Four small spring struts carry a toy car, and this is the sliding lower member of each: 800,000 a year. Measure from the centre of its lower eye, along the strut. The eye turns on a steel shoulder, 3.2 mm across and 4.6 mm long, and must also rock 8° sideways. A coil spring, 8.4 mm inside and 9.6 mm outside, stands on the plunger at 5.6 mm. The rod runs through a 4.2 mm hole in the floor of a sleeve; that floor spans 20 to 21.3 mm at rest and moves 3 mm up and 6.2 mm down. A 2 x 6 mm tapping screw with a 4.9 mm head goes into the rod's end and must meet the floor at full extension. A landing pushes 50 N along the strut. Grit and dust are normal, and nobody will oil it.

Running dry in a plastic sleeve calls for acetal. The rod is 4 mm across, with 0.1 mm of clearance all round, and ends at 24.3 mm, so the screw's head has exactly 3 mm to go before it meets the sleeve's floor.

The eye is 3.4 mm wide on the 4.6 mm shoulder. Its hole is 3.4 mm at the waist and flares to about 4 mm at both faces, which gives about 10° of rocking. A 10 mm collar carries the spring, and a low step of about 8 mm centres it.

The thinnest place is the 3 mm neck between eye and collar: 50 N / 7.1 mm² = 7 N/mm², which is light for acetal. The mould parts along the axis, so that eye, collar and rod all release, and one slide cores the 1.55 mm screw hole.

The part in build123d (millimetres):

```python
"""Strut plunger."""

from math import radians, tan
from build123d import *

CUT = Mode.SUBTRACT
UP = (0, 0, 1)
DOWN = (0, 0, -1)
LEFT = (0, 1, 0)
WALL = 1.5
LEAST_DRAFT = 0.7
CORNER_R = WALL / 2


def winding(points):
    return 1 if sum(a[0] * b[1] - b[0] * a[1] for a, b in zip(points, points[1:] + points[:1])) > 0 else -1


def outline(points, r=0, on=Plane.XY, only=None):
    """A sketch of a polygon whose corners, or only some of them, have the radius r."""
    with BuildSketch(on) as sketch:
        Polygon(*points[::winding(points)], align=None)
        if r:
            fillet([sketch.vertices().sort_by_distance(corner)[0] for corner in only] if only else sketch.vertices(), r)
    return sketch.sketch


def cones(places, way, d, length, draft=LEAST_DRAFT, tip=None):
    tip = d - 2 * length * tan(radians(draft)) if tip is None else tip
    planes = [Plane(place, z_dir=way) for place in places]
    return [Solid.make_cone(d / 2, tip / 2, length, p) if tip != d else Solid.make_cylinder(d / 2, length, p) for p in planes]


def holes(places, way, d, depth, lead=0.3, draft=0):
    """Cored holes with a lead-in; d is their size half way down."""
    d += depth * tan(radians(draft))
    mouths = cones(places, way, d + 2 * lead, lead, tip=d) if lead else []
    add(cones(places, way, d, depth, draft) + mouths, mode=CUT)


def turned(profile, at=(0, 0, 0), way=UP, mode=Mode.ADD, rounded=()):
    """Revolves points (radius, length along way); rounded names the inside corners among them."""
    frame = Plane(at, z_dir=way)
    section = outline(profile, CORNER_R if rounded else 0, Plane(at, x_dir=frame.x_dir, z_dir=-frame.y_dir), rounded)
    return revolve(section, Axis(at, way), mode=mode)


STRUT_OUT = 3
EYE_R = 3.4
EYE_W = 3.4
SHOULDER_D = 3.2
ROD_D = 4
SLEEVE_Z = (20, 39.5)
SLEEVE_FLOOR = 1.3
COLLAR_D = 10
SPRING_Z = (5.6, 37.6)
ROD_TOP = SLEEVE_Z[0] + SLEEVE_FLOOR + STRUT_OUT
PISTON_L = 6


def eye(z):
    """A strut's eye; its hole is flared both ways so that it can rock."""
    waist, mouth, half = SHOULDER_D / 2 + 0.1, SHOULDER_D / 2 + 0.42, EYE_W / 2
    turned([(0, -half), (EYE_R - 0.5, -half), (EYE_R, 0.5 - half), (EYE_R + 0.05, 0), (EYE_R, half - 0.5), (EYE_R - 0.5, half), (0, half)], (0, 0, z), LEFT)
    turned([(0, -half), (mouth, -half), (waist, 0), (mouth, half), (0, half)], (0, 0, z), LEFT, mode=CUT)


seat = SPRING_Z[0]
with BuildPart() as plunger:
    turned([(0, 2.6), (1.5, 2.6), (1.6, seat - 1.5), (COLLAR_D / 2, seat - 1.3), (COLLAR_D / 2, seat - 0.02), (4.1, seat + 0.02), (3.9, seat + 0.8),
            (ROD_D / 2, seat + 0.9), (ROD_D / 2, ROD_TOP - 0.3), (ROD_D / 2 - 0.2, ROD_TOP), (0, ROD_TOP)])
    eye(0)
    holes([(0, 0, ROD_TOP)], DOWN, 1.55, PISTON_L + 0.6, lead=0.15)

result = plunger.part
```
